- Under a mopping robot's water tank, this spreads the water across the cloth between and beside three outlets.
- Datum: the middle outlet, on the tank's flat underside.
- Its seat is a recess of 148.4 × 22.4 mm, 0.4 deep.
- Outlets lie at x = -54.5, 0 and 54.5. Each holds a felt wick of 12.3 × 6.3 mm with round ends, whose lower end stands 0.6 mm below the underside.
- The wicks must touch the cloth themselves.
- The cloth is pressed up from below and pulled off after use.
- Always damp, with some detergent; about 2 ml of water a minute in all (estimate).
- Yearly need: 30,000.

Water arrives at three points and has to leave along a line. Felt carries it sideways by capillary action and stays soft against the cloth. A flat strip is die cut in one stroke.

At 148 × 22 mm it drops into its recess with 0.2 mm to spare all round. The recess places it, and its rim guards the edge when the cloth is pulled away. The felt is 1 mm thick: 0.4 mm lies in the recess and 0.6 mm stands out. Its face is then level with the ends of the wicks, and the cloth touches both.

Three round-ended openings of 13 × 7 mm pass the wicks with about 0.35 mm of play, so the strip can be glued on without pushing them aside. Water crosses that gap through the wet cloth. How evenly it spreads is still to be tested.

The part in build123d (millimetres):

```python
"""Felt strip. z = 0 is its face toward the cloth, 0.6 mm below the tank's underside; z points up, and x = y = 0 is the middle outlet.

The 81.5 in OUTLETS is their distance behind the robot's centre, and is not used here.
"""

from build123d import *

DRAFT = 1
OUTLETS, OUTLET_SIZE, FELT_SIZE = [(x, 81.5) for x in (-54.5, 0, 54.5)], (12, 6), (148, 22)


def plates(w, h, places=((0, 0),), r=0):
    with BuildSketch(mode=Mode.PRIVATE) as sketch:
        with Locations(*places):
            RectangleRounded(w, h, r) if r else Rectangle(w, h)
    return sketch.sketch


def ovals(w, h, places=((0, 0),)):
    with BuildSketch(mode=Mode.PRIVATE) as sketch:
        with Locations(*places):
            SlotOverall(w, h)
    return sketch.sketch


def prism(sketch, z0, z1, lean=DRAFT, on=Plane.XY):
    """The sketch extruded from z0 to z1; its sides lean in by the draft on the way."""
    base = on.offset(z0)
    solids = extrude(base * sketch, z1 - z0, dir=on.z_dir, mode=Mode.PRIVATE).solids()
    if lean:
        sides = lambda solid: [f for f in solid.faces() if abs(f.normal_at().dot(on.z_dir)) < 0.5]
        solids = [s.draft(sides(s), base, lean if z1 > z0 else -lean) for s in solids]
    return Part(solids)


def pad(sketch, z0, z1, lean=DRAFT, on=Plane.XY):
    add(prism(sketch, z0, z1, lean, on))


outline = plates(*FELT_SIZE, r=1) - ovals(OUTLET_SIZE[0] + 1, OUTLET_SIZE[1] + 1, [(x, 0) for x, y in OUTLETS])
thickness = 1

with BuildPart() as sheet:
    pad(outline, 0, thickness, 0)

result = sheet.part
```
